- Purpose: gives a screw cap something to pull against at the end of a glass tube.
- Datum: the tube's end face; "below" is towards the tube's middle.
- Glass: 32 mm outside, up to 32.4 mm as drawn. Its flange is 35.5 mm across, with a 45° back running from 32 mm diameter at 4.5 mm below to 35.5 mm at 2.75 mm below. The root radius is 3.5 mm. Two opposite flats on the flange are 32.6 mm apart.
- Cap: M38 × 1.5 internal thread, from 9 mm below to 1.5 mm above. It surrounds this part.
- A plug head, 30 mm across, sits on the end face and is lifted out past this part.
- Load: 506 N pulling the cap off for days, 663 N at proof; about 1 N m when tightened.
- It is fitted over the finished flange, and must stay in place when the cap is off.
- 4,000 a year, 4 to 40 °C, occasional drips of buffer or ethanol.

A closed ring that bears on the flange can't pass over it, so this one is slit. It springs over 35.5 mm and closes behind. PEEK takes that opening, an estimated 0.8% strain, and creeps little under the steady 506 N. Once the cap is on, the slit can't open.

The ring is 6 mm long, giving four turns of M38 × 1.5. Its bore is 32.5 mm, so even 32.4 mm glass doesn't spread the thread. The upper inside edge copies the flange's back and root, and spreads the load over about 110 mm².

Two lugs, 8 mm wide, lie on the flats with at least 0.15 mm play and take the tightening torque. Their hooks reach over the end face with 0.3 mm play, so the ring can't slide down the tube. The hooks stand at least 30.8 mm apart and clear the plug head.

It is injection moulded: two slides form the thread, and a drafted tongue on the core forms the lugs and hooks.

CAD program (build123d, mm):

```python
"""Collar. A slit ring that springs over the flange and beds on its back, dry. The cap holds it shut.

z = 0 is the ring's lower end, 9 mm below the tube's end face; z points out of the tube.
"""

from build123d import *

DRAFT = 1  # degrees, on the moulded pieces
BORE, TUBE_D, TUBE_L = 25, 32, 150
BED = 120
LEAD_IN, LEAD_IN_L = 0.55, 1.8  # guides the plug into the glass's bore
FLANGE_D, FLANGE_L, FLANGE_R = 35.5, 4.5, 1  # tooled hot; its 45 degree back takes the end thrust
ROOT_R = (TUBE_D - BORE) / 2
KEY_AF = 32.6  # two flats on each flange key the collar
THREAD_D = 38
COLLAR_L, COLLAR_CHAMFER, SLIT_W = 6, 1, 1.5
COLLAR_BORE, BORE_CHAMFER = 32.5, 0.5  # clears drawn tube up to 32.4, so that the thread keeps its size
LUG_W, LUG_PLAY = 8, 0.15  # a lug lies on each flat of the flange
HOOK_AF, HOOK_T, HOOK_PLAY = 30.8, 1.2, 0.3  # its hook reaches over the tube's end
FRIT_RELIEF = 0.1
BARB = 0.2
BARB_Z = 1
LIP_L = BARB_Z + BARB + FRIT_RELIEF
NOSE_L = (TUBE_L - BED) / 2 + LIP_L
HEAD_L = 12
HEAD_TOP = NOSE_L + HEAD_L
CAP_L = 24.5
CEILING_T = 3
MOUTH_L = 0.5
FRIT_AT = BED / 2
NOSE_AT = FRIT_AT - LIP_L
CAP_AT = NOSE_AT + HEAD_TOP + CEILING_T - CAP_L
COLLAR_AT = CAP_AT + MOUTH_L
UP, DOWN = 1, -1
SHOULDER_Z, FLANGE_H = TUBE_L / 2 - FLANGE_L, (FLANGE_D - TUBE_D) / 2
FLANGE = [(TUBE_D / 2, SHOULDER_Z), (FLANGE_D / 2, SHOULDER_Z + FLANGE_H), (FLANGE_D / 2, TUBE_L / 2)]
FLANGE_RADII = (ROOT_R, FLANGE_R, FLANGE_R)
MOUTH = [(BORE / 2 + LEAD_IN, TUBE_L / 2), (BORE / 2, TUBE_L / 2 - LEAD_IN_L)]
HOOK_Z = TUBE_L / 2 + HOOK_PLAY - COLLAR_AT


def tube_wall():
    """The section through the glass, as (radius, z)."""
    with BuildSketch(mode=Mode.PRIVATE) as wall:
        with BuildLine():
            end = FLANGE + MOUTH
            Polyline(*end, *[(r, -z) for r, z in reversed(end)], close=True)
        make_face()
        for (r, z), radius in zip(FLANGE, FLANGE_RADII):
            fillet([wall.vertices().sort_by_distance((r, side * z))[0] for side in (UP, DOWN)], radius)
    return wall.sketch


def make_tongue():
    """The room between the collar's lugs, under their hooks."""
    with BuildPart(mode=Mode.PRIVATE) as tongue:
        with BuildSketch(Plane.XY.offset(HOOK_Z)):
            Rectangle(LUG_W, KEY_AF + 2 * LUG_PLAY)
        extrude(amount=-HOOK_Z, taper=-DRAFT)
    return tongue.part


r, c, bore = THREAD_D / 2, COLLAR_CHAMFER, COLLAR_BORE / 2
glass, tongue = Pos(0, -COLLAR_AT) * tube_wall(), make_tongue()
with BuildPart() as collar:
    with BuildSketch(Plane.XZ):
        with BuildLine():
            Polyline((bore + BORE_CHAMFER, 0), (bore, BORE_CHAMFER), (bore, COLLAR_L),
                     (r - c, COLLAR_L), (r, COLLAR_L - c), (r, 0), close=True)
        make_face()
        add(glass, mode=Mode.SUBTRACT)
    revolve(axis=Axis.Z)
    # Two lugs that key it and hook over the tube's end
    with BuildSketch(Plane.XY.offset(COLLAR_L / 2)):
        Circle(r - c)
        Rectangle(LUG_W, THREAD_D, mode=Mode.INTERSECT)
        Rectangle(THREAD_D, HOOK_AF, mode=Mode.SUBTRACT)
    extrude(amount=HOOK_Z + HOOK_T - COLLAR_L / 2, taper=DRAFT)
    add(tongue, mode=Mode.SUBTRACT)
    with BuildSketch(Plane.YZ):
        Trapezoid(SLIT_W, COLLAR_L, 90 - DRAFT, align=(Align.CENTER, Align.MIN))
    extrude(amount=r, mode=Mode.SUBTRACT)

result = collar.part
```
